Each arm of a tilting glass loader has two upright side plates, 6 mm thick and tapering from about 205 to 100 mm deep. Between 620 and 2,230 mm from the hinge their lower edge is straight. A web just above it joins the two plates as far as 990 mm, and a spacer, flush with their outer faces, at 1,080 mm; beyond that the edge is unsupported. A guide roller loads each plate with 0.8 kN downward at 2,150 mm, which puts that edge in compression. If the vehicle hits its buffers, each plate is also pushed sideways with about 1.25 kN, shared between this roller and a second one at 560 mm. Design the stiffener for this edge, on the plate's outer face, where there is 29 mm of room beside the tilt cylinders. 500 are wanted a year, and every kilogram on the arm loads the tilt cylinders.

The downward load stresses the plate by only some 30 MPa. Its weakness is sideways: half-way along, a 6 mm plate 150 mm deep has a mere 2,700 mm⁴ against bending out of its plane.

A light rectangular tube, 40 x 20 x 2 mm in S355, welded along the lower edge changes that. Tube and plate together have about 45,000 mm⁴, some 17 times as much, because the tube's middle stands 13 mm off the plate's. A flat bar of equal weight laid on the plate would stand much closer to it and add far less.

The 40 mm side lies against the plate and gives two long seams; the 20 mm side stands out, and leaves 9 mm beside the tilt cylinders. The tube is sawn square to 1,420 mm and needs no other work. How the whole arm takes a buffer stop, with its root bracing, has still to be tested. If the whole 1.25 kN came at 2,150 mm, which is 1,070 mm beyond the spacer, it would stress the tube there to some 600 MPa, and S355 yields at 355. Tube and plate bear only 0.7 kN at that roller. The test must measure the roller's share, and if it is more, the tube must be made stronger before the series.

The part in OpenSCAD (millimetres):

```openscad
// Arm strut. x runs along the plate's lower edge, from the tube's end 620 mm from the hinge; y points across the plate.

$fn = 96;

STRUT = [20, 40, 2];
STRUT_LENGTH = 1420;

function corner_radius(wall) = wall * (wall >= 8 ? 1.5 : 2);

module rounded_rectangle(w, h, r) {
    offset(r = r)
        square([w - 2 * r, h - 2 * r], center = true);
}

module tube(size, length) {
    w = size[0];
    h = size[1];
    wall = size[2];

    rotate([90, 0, 90])
        linear_extrude(height = length)
            difference() {
                rounded_rectangle(w, h, corner_radius(wall));
                rounded_rectangle(w - 2 * wall, h - 2 * wall, corner_radius(wall) - wall);
            }
}

tube(STRUT, STRUT_LENGTH);
```
